This shoe lets a steel ball push on a flat plate while sliding over it.

- Ball: 15.97 mm, with a flat 7.5 mm from its middle and a 3 mm oilway there; neck 10 mm. The ball must not pull out.
- Plate: 12 mm from the ball's middle, tilted up to 17.5 degrees to the ball's shank.
- Nine shoes circle together, at least 27.7 mm apart between centres.
- A hold-down ring lies 4 mm above the plate. Its holes are 22.5 mm, and each shoe drifts up to 1 mm from its hole's middle. Inside the circle of shoes its 54 mm hub reaches down to 0.5 mm above the plate, and the shoes' centres come as near as 40.5 mm to the hub's axis.
- Load: 8.8 kN from a 20 mm piston at 280 bar, at 2,200 rpm, with oil at that pressure in the ball.
- Two more shoes per pump work in the stroke mechanism without pressure oil. They slide 3.5 mm slowly, under up to 17 kN for a moment.
- 11,000 a year.

At full speed the shoe must float on oil. A pocket of 13 mm in a sole of 26.5 mm gives an effective area of about 294 mm². The tilted piston presses with the equivalent of 329 mm², so the film carries 89% and the sole stays in contact. Neighbouring soles keep 1.2 mm apart, and 0.25 mm from the ring's hub.

Oil reaches the pocket through a 1 mm jet. A 7 mm well at the socket's floor keeps the ball's oilway open when it tilts.

I turn the shoe from phosphor bronze, which slides on iron and steel and is ductile enough for its lip to be rolled shut over the ball. The lip closes to 14.4 mm, 0.8 mm a side under the ball.

The 20 mm skirt leaves 1.25 mm round it in the ring's hole, and the sole is 4 mm thick to fit under the ring. Without oil, 17 kN presses the sole at 41 MPa.

The model, in FreeCAD:

```python
"""Slipper. About the middle of its ball, with z toward the plate; before it is rolled shut, its lip stands straight."""

import FreeCAD as App
import Part
from FreeCAD import Vector

BALL_D = 16
SOLE, SOLE_D, SOLE_T, SLIPPER_D, LIP, POCKET, WELL_D, JET_D = 12, 26.5, 4, 20, 3.5, (13, 0.5), 7, 1  # oil pocket and jet


def rod(d, z0, z1):
    return Part.makeCylinder(d / 2, z1 - z0, Vector(0, 0, z0))


def slipper_skirt(rolled):
    return [(16.4 if rolled else 17.4, -LIP), (18.6, 0), (SLIPPER_D, 3)]


rolled = True

skirt = slipper_skirt(rolled)
cones = [
    Part.makeCone(d0 / 2, d1 / 2, z1 - z0, Vector(0, 0, z0))
    for (d0, z0), (d1, z1) in zip(skirt, skirt[1:])
]
slipper = rod(SLIPPER_D, skirt[-1][1], SOLE)
slipper = slipper.multiFuse(cones + [rod(SOLE_D, SOLE - SOLE_T, SOLE)]).removeSplitter()

slipper = slipper.cut(Part.makeSphere(BALL_D / 2))
if not rolled:
    slipper = slipper.cut(rod(BALL_D, -LIP, 0))
slipper = slipper.cut(rod(WELL_D, 0, BALL_D / 2))
slipper = slipper.cut(rod(POCKET[0], SOLE - POCKET[1], SOLE))
slipper = slipper.cut(rod(JET_D, 0, SOLE))

result = slipper.removeSplitter()
Part.show(result)
```
